Job: take the drive from a servo's first wheel and pass it to the next gear. The pinion spins freely on a steel shaft of 1.59 mm, at up to 6,600 rpm with 0.037 N m at stall.

z = 0 is a bronze thrust face, 3.2 mm across. The shoulder above turns more slowly and sits at z = 1.95, with 0.1 mm of end play shared by the stack.

- Bought wheel to be carried: 0.5 mm wide, plain bore 2.78 mm H7, at z = 0.05 to 0.55. Only its fit may hold it.
- Gear to be driven: 28 teeth, module 0.3, 25 degrees, tips 8.6 mm, centre distance 5.5 mm, at z = 0.85 to 1.75. Ratio about 3.1.

The shaft has a 0.1 mm fillet at the upper shoulder. Greased; 2,000 a year.

A ratio of 3.1 against 28 teeth gives nine teeth. They are hobbed in 16MnCr5 and case-hardened, since they are small and meet the mate's teeth three times as often.

The shaft leaves little metal under them. Without profile shift the roots would be 1.95 mm across, with 0.18 mm over the 1.6 mm bore. A shift of 0.5 module raises the roots to 2.25 mm and the wall to 0.33 mm, and also avoids undercut.

For the wheel, the lower teeth are turned down to stubs 2.8 mm across, held to +0.006 mm. In the 2.78 H7 bore they are 0.010 to 0.026 mm tight and grip like a knurl. The full teeth above form the shoulder and run to z = 1.9, past the driven gear.

The press also squeezes the bore inside the wheel, by about half the interference: 0.005 to 0.013 mm. A 1.600 mm bore has only 0.010 mm of play on the shaft, so a pinion bored to size before pressing can seize on it. The bore is therefore reamed to 1.585 to 1.595 mm before hardening, and lapped to 1.600 to 1.610 mm after it, with the wheel already pressed on. This keeps at least 0.010 mm of play along the whole bore. The lapping paste is washed out before the pinion is greased.

Each end has a plain hub 0.05 mm high, so smooth rings take the thrust and not tooth ends. The upper bore edge is chamfered 0.1 mm to clear the shaft's fillet.

The part in CadQuery (millimetres):

```python
"""First pinion."""

import math
import cadquery as cq

MODULE, ANGLE, COUNT = 0.3, 25, 9
SHIFT = 0.5  # outward on the pinion, in modules
TIP_D = 3.52
ROOT_ROOM = 0.25  # in modules, under the mate's tips
HUB_H, HUB_INSET, BORE_CHAMFER = 0.05, 0.02, 0.1  # plain thrust ends of a pinion, inside its roots
STUB_H = 0.3
DECK_BUSH_BORE, DECK_BUSH_Z, DECK_BUSH_LENGTH = 1.6, 18.25, 0.9
FIRST_W = 0.5
THIRD_Z = 21.1
FIRST_Z = DECK_BUSH_Z + DECK_BUSH_LENGTH


def polar(r, angle):
    return r * math.cos(angle), r * math.sin(angle)


def involute(angle):
    return math.tan(angle) - angle


def gear_outline(module, angle, count, shift, tip, root):
    """Involute teeth with round roots, the first on +x."""
    alpha, pitch_r = math.radians(angle), module * count / 2
    base, step = pitch_r * math.cos(alpha), 2 * math.pi / count
    at_pitch = module * (math.pi / 2 + 2 * shift * math.tan(alpha)) / (2 * pitch_r)
    foot = max(base, root + ROOT_ROOM * module)
    first, last = math.acos(base / foot), math.acos(base / tip)
    flank = [(base / math.cos(a), at_pitch + involute(alpha) - involute(a)) for a in (first + (last - first) * k / 4 for k in range(5))]
    at_foot = flank[0][1]
    outline = cq.Workplane("XY").moveTo(*polar(foot, -at_foot))
    for mid in (k * step for k in range(count)):
        up = [polar(r, mid - a) for r, a in flank]
        down = [polar(r, mid + a) for r, a in reversed(flank)]
        outline = (
            outline
            .threePointArc(up[1], up[2])
            .threePointArc(up[3], up[4])
            .threePointArc(polar(tip, mid), down[0])
            .threePointArc(down[1], down[2])
            .threePointArc(down[3], down[4])
            .threePointArc(polar(root, mid + step / 2), polar(foot, mid + step - at_foot))
        )
    return outline.close()


height = THIRD_Z - FIRST_Z
tip = TIP_D / 2
root = MODULE * (COUNT / 2 - 1 - ROOT_ROOM + SHIFT)
hub_r = root - HUB_INSET
stub_r = round(root + STUB_H, 1)

toothed = (
    gear_outline(MODULE, ANGLE, COUNT, SHIFT, tip, root)
    .extrude(height - 2 * HUB_H)
    .translate((0, 0, HUB_H))
)

# The ring that is turned off the teeth where the wheel sits.
stub_waste = cq.Workplane("XY").circle(tip + STUB_H).circle(stub_r).extrude(HUB_H + FIRST_W)

result = (
    cq.Workplane("XY")
    .circle(hub_r)
    .extrude(height)
    .union(toothed)
    .cut(stub_waste)
    .faces(">Z").workplane()
    .hole(DECK_BUSH_BORE)  # lapped to this size after hardening, with the wheel pressed on
    .faces(">Z").edges(cq.selectors.RadiusNthSelector(0))
    .chamfer(BORE_CHAMFER)
)
```
